An encoder hub inside a robot joint runs in a small ball bearing, 20 × 27 × 4 mm, and this part locates that bearing on a 1.5 mm sheet plate. Heights count from the plate's upper face. The plate has a 30 mm hole. The bearing normally lies from −2.1 to +1.9 mm, give or take a few tenths: the hub is adjusted by up to 1 mm either way along its tube, but always to the same height over a circuit board, and the plate stands on spacers on that board. The hub's rim, 44.5 mm across, turns below the plate with its top at −3.1 mm. Wires rise through the hub's centre and need gripping at +10.9 mm by a bought rubber grommet, made for a 13 mm hole in a 1.5 mm wall. A cap leaves 19 mm of height, and other components start at 23 mm radius. Loads are a few newtons from the twisting wires. It is dry inside the joint. Each arm has three, so we need 12,000 a year.

One small cup can do both jobs: its bore guides the bearing and its roof holds the grommet. It is turned from 6061 bar, which gives a round, accurate seat at this size without tooling.

The bore is 27.02 mm and runs straight up to the roof, so the bearing's outer ring can sit a few tenths higher or lower, as the hub's setting and the plate's spacers bring it. The cup's lower end is at −2.1 mm, 1 mm above the hub's rim, and those tenths don't use that up. The roof starts at +10.9 mm, is 1.5 mm thick and has the grommet's 13 mm hole.

The body is 29.92 mm outside, a slip fit in the plate. A press fit would squeeze the 1.45 mm wall and pinch the bearing. Instead, a flange 36 mm across and 2 mm thick rests on the plate and is bonded there. The whole part ends at +12.4 mm, well under the cap.

The model, in OpenSCAD:

```openscad
// Large bearing holder. Heights count from where the joint's axes cross: the plate's upper face is at z = 40.1, and the cap is toward +z.

$fn = 96;

LEAD_IN = 0.4;
SLIP = 0.02;
PLATE = 3;
PLATE_PILOT = 1.5;
BOARD = 1.6;
SHEET = 1.5;
BOARD_POST = 17;
PLATE_POST = 8;
RING = 1;
READ_GAP = 1.4;
ENCODER_HUB = 4;
HUB_SHOULDER = 1;
HOLDER_FLANGE = 2;

web = 3.5;
ledge = -29;  // the gear's seat
gear_face = -60;
stack = 21;
winding = 4.5;
tube_bearing_r = 13.5;
grommet = [1.5, 6.5, 8];  // radii of bore, groove and lips
twist = 120;  // from the grommet's seat to the tube's far end: the straight length of wire that takes the joint's turns

stack_from = ledge + web + 1.5 + winding;
stack_to = stack_from + stack;
seat = stack_to + winding + 1.5 + PLATE_PILOT;
deck = seat + PLATE;
board = deck + BOARD_POST;
output_ring = board + BOARD + READ_GAP;
cable_plate = board + BOARD + PLATE_POST;
hub_back = output_ring + RING + ENCODER_HUB;
top_bearing = hub_back + HUB_SHOULDER;
tube_from = gear_face - 9;
roof = tube_from + twist;

// It slips into the cable plate and is bonded under its flange, so its seat keeps its size. The encoder's bearing floats along that seat, and the roof takes the wires' grommet.
module bearing_holder() {
    seat_r = tube_bearing_r + SLIP / 2;
    r = tube_bearing_r + SHEET - 2 * SLIP;
    flange_r = tube_bearing_r + 3 * SHEET;
    mouth = top_bearing;
    flange = cable_plate + SHEET;
    top = roof + SHEET;

    upper = [[r - LEAD_IN, top], [r, top - LEAD_IN], [r, flange + HOLDER_FLANGE], [flange_r, flange + HOLDER_FLANGE]];
    lower = [[flange_r, flange], [r, flange], [r, mouth + LEAD_IN], [r - LEAD_IN, mouth]];
    inside = [[seat_r + LEAD_IN, mouth], [seat_r, mouth + LEAD_IN], [seat_r, roof], [grommet[1], roof], [grommet[1], top]];

    rotate_extrude()
        polygon(concat(upper, lower, inside));
}

bearing_holder();
```
